A camera looks down on a conveyor from between two fence posts, and needs something to hang on.

- Posts: 50 mm square, centres 1080 apart. Each has one M6 rivet nut at the same height, in the middle of its inner face.
- Camera: 0.38 kg, two M5 screws side by side at 32 mm, midway between them 470 from the first post's centre. It mounts on the side away from the posts.
- Sag below 0.2 mm, and no slow swaying when a door slams.
- Everything is tightened from inside the fence.
- Twelve a year, painted like the doors.

Stiffness counts here, not strength. A 30 mm square tube with a 3 mm wall sags about 0.05 mm under its own weight over 1080 mm and 0.01 under the camera. That puts its lowest frequency near 70 Hz, well above any swaying. A flat bar of the same weight would be far softer in one direction.

The tube is sawn to 1130 mm, so it ends flush with the posts' outer sides. At each post the back wall has a 6.6 mm hole and the front wall a 13 mm one. A short M6 screw and its key go in through the large hole, and the head clamps only the back wall. A screw through both walls would squeeze the tube and stand out in front.

Two 7 mm holes in the front face, 32 apart, take M5 rivet nuts for the camera, since a 3 mm wall holds too few threads. All holes are drilled in one jig before powder coating.

CAD program (FreeCAD, mm):

```python
"""Camera beam. It lies along z, with the posts' centres at z = 490 and 1570; +x is the front, where the camera sits."""

import FreeCAD as App
import Part
from FreeCAD import Vector

POST = 50
HATCH_Y = (490, 1570)
TUBE = 30
TUBE_WALL = 3
TUBE_R = 4
CAMERA_Y = 960
DRIVER_HOLE = 13
X = Vector(1, 0, 0)
CLEAR = {3: 3.4, 4: 4.5, 5: 5.5, 6: 6.6, 8: 9, 10: 11, 12: 13.5}
RIVET_HOLE = {5: 7, 6: 9}


def holes(shape, places, up, d, depth):
    """Holes that go down from each place, against up."""
    return shape.cut([Part.makeCylinder(d / 2, depth, p, -up) for p in places])


def block(w, h, z0, z1, r):
    """A block about the z axis between z0 and z1, with upright corners of radius r."""
    box = Part.makeBox(w, h, z1 - z0, Vector(-w / 2, -h / 2, z0))
    return box.makeFillet(r, [e for e in box.Edges if e.BoundBox.ZLength > (z1 - z0) / 2])


def box_tube(w, h, wall, r, z0, z1):
    outer = block(w, h, z0, z1, r)
    return outer.cut(block(w - 2 * wall, h - 2 * wall, z0, z1, r - wall))


CAMERA_NUTS = [Vector(TUBE / 2, 0, CAMERA_Y + side * 16) for side in (-1, 1)]

beam = box_tube(TUBE, TUBE, TUBE_WALL, TUBE_R, HATCH_Y[0] - POST / 2, HATCH_Y[1] + POST / 2)
for side, d in ((-1, CLEAR[6]), (1, DRIVER_HOLE)):
    beam = holes(beam, [Vector(side * TUBE / 2, 0, y) for y in HATCH_Y], X * side, d, TUBE_WALL)
beam = holes(beam, CAMERA_NUTS, X, RIVET_HOLE[5], TUBE_WALL)

result = beam.removeSplitter()
Part.show(result)
```
